This band holds the wearer's remaining palm up in the socket of a prosthetic hand. Datum: the middle of the band on the socket's centre, x across the palm, y along the hand, z up.

- It hangs from two rails at x = ±8, which pass up through it. Each is 15 mm long, with a neck 3 mm thick and a head 7 mm wide. The band lies in a gap of 1.7 mm, just under the roof at z 25.
- The socket's side walls stand at about x = -39.8 and +38.3, and are turned 7° to the band.
- Palm: 66 mm wide.
- At full effort the palm pulls down with 340 N, half on each side.
- The wearer closes and adjusts it with the other hand, and washes it often.
- Needed: 50 a year, scaled to each wearer.

Hook-and-loop tape is band and fastener in one, and washes well. I start from 50 mm tape, 1.5 mm thick, and cut it by laser, which also seals the edges.

The full 50 mm lies under the palm, where it spreads the load. The walls are turned 7° to the band, so a full-width edge would move 3 mm sideways and foul them; there it is waisted to 25 mm, which carries 170/25 = 6.8 N/mm. It leaves 68.5 mm clear for the palm.

At the rails it is 42 mm wide. Each slit is 21 mm long, with round ends and a girth of 45 mm, so that the rail's head, 44 mm round, passes without stretching it. That leaves 21 mm of tape at 8 N/mm.

The ends lap across the whole palm and up both sides, on about 38 cm². At 7 N/cm² in shear they hold 265 N, against 170 N.

The model, in CadQuery:

```python
"""Palm glove."""

import math
import cadquery as cq

SOCKET_ROOF = 25
LAYER_GAP = 0.1
GLOVE_WIDTH, GLOVE_THICK = 50, 1.5  # cut from 2 inch hook-and-loop tape
GLOVE_ARCH = (35.8, SOCKET_ROOF - LAYER_GAP - GLOVE_THICK / 2, 16.5, 20)  # middle of the tape: half width, top, the corners' chamfer and its blend radius; 68.5 clear for the palm
GLOVE_LOW, GLOVE_ROUND = -13, 10
GLOVE_WAIST, GLOVE_CROWN, GLOVE_PALM = 25, (42, 10, 27), (GLOVE_WIDTH, 20, 29)
GLOVE_ENDS = (14, -2)
CONNECTOR_LENGTH = 15
RAIL_X = 8
RAIL_NECK = 3
SLIT, SLIT_SEAT = RAIL_NECK + 2 * LAYER_GAP, CONNECTOR_LENGTH + 2 * LAYER_GAP  # where a slit fits its rail's neck
SLIT_END, SLIT_LENGTH = 2, 21  # it runs on in narrower, round ends that the cut seals, so that a rail's head passes without stretching it


def arch(half, top, corner, radius, low, inset=0):
    """An arch's path from its left foot to its right one, inset from the given sizes."""
    half, top, corner, radius = half - inset, top - inset, corner - inset * (2 - math.sqrt(2)), radius - inset
    right = [(half - corner, top, radius), (half, top - corner, radius), (half, low, 0)]
    return [(-x, z, r) for x, z, r in reversed(right)] + right


def tape(path, thickness, width):
    """A strip along the middle of a path whose rounded corners all turn clockwise."""
    points = [cq.Vector(x, z) for x, z, _ in path]
    normals = [cq.Vector(a.y - b.y, b.x - a.x).normalized() for a, b in zip(points, points[1:])]
    corners = []
    for point, (_, _, radius), n1, n2 in zip(points[1:-1], path[1:-1], normals, normals[1:]):
        centre = point - (n1 + n2) * (radius / (1 + n1.dot(n2)))
        corners.append((centre, radius, (n1, (n1 + n2).normalized(), n2)))

    half = thickness / 2
    first, last = normals[0] * half, normals[-1] * half
    start, end = points[0], points[-1]
    strip = cq.Workplane("XZ").moveTo(start.x - first.x, start.y - first.y).lineTo(start.x + first.x, start.y + first.y)
    # outer side
    for centre, radius, directions in corners:
        a, middle, b = [centre + n * (radius + half) for n in directions]
        strip = strip.lineTo(a.x, a.y).threePointArc((middle.x, middle.y), (b.x, b.y))
    strip = strip.lineTo(end.x + last.x, end.y + last.y).lineTo(end.x - last.x, end.y - last.y)
    # inner side, back to the start
    for centre, radius, directions in reversed(corners):
        a, middle, b = [centre + n * (radius - half) for n in reversed(directions)]
        strip = strip.lineTo(a.x, a.y).threePointArc((middle.x, middle.y), (b.x, b.y))
    return strip.close().extrude(width / 2, both=True)


def glove_path():
    """From the inner end on the thumb's side under the palm, over the back, and under the palm again to the outer end."""
    half, layer, (inner_end, outer_end) = GLOVE_ARCH[0], GLOVE_THICK + LAYER_GAP, GLOVE_ENDS
    over, under = GLOVE_LOW, GLOVE_LOW - layer
    *_, (x, z, radius), _ = arch(*GLOVE_ARCH, low=over, inset=layer)
    inner = [(x + z - inner_end, inner_end, 0), (x, z, radius), (x, over, GLOVE_ROUND - layer), (-half, over, GLOVE_ROUND)]
    outer = [(half, under, GLOVE_ROUND), (-half - layer, under, GLOVE_ROUND + layer), (-half - layer, outer_end, 0)]
    return [*inner, *arch(*GLOVE_ARCH, low=over)[1:-1], *outer]


def glove_slit(depth):
    shoulder = (SLIT - SLIT_END) / 2
    ends = cq.Workplane("XY").slot2D(SLIT_LENGTH, SLIT_END, 90).extrude(-depth)
    return (
        cq.Workplane("XY")
        .rect(SLIT, SLIT_SEAT + 2 * shoulder)
        .extrude(-depth)
        .edges("|Z")
        .chamfer(shoulder)
        .union(ends)
    )


glove = tape(glove_path(), GLOVE_THICK, GLOVE_WIDTH)

for (width, full_to, waist_from), way in ((GLOVE_CROWN, 1), (GLOVE_PALM, -1)):
    edge = [(full_to, width / 2), (waist_from, GLOVE_WAIST / 2), (GLOVE_WIDTH, GLOVE_WAIST / 2)]
    side = (
        cq.Workplane("XY")
        .polyline([*((-x, y) for x, y in reversed(edge)), *edge, (GLOVE_WIDTH, GLOVE_WIDTH), (-GLOVE_WIDTH, GLOVE_WIDTH)])
        .close()
        .extrude(way * GLOVE_WIDTH)
    )
    glove = glove.cut(side).cut(side.mirror("XZ"))

slit = glove_slit(2 * GLOVE_THICK)
for x in (-RAIL_X, RAIL_X):
    glove = glove.cut(slit.translate((x, 0, SOCKET_ROOF)))

result = glove
```
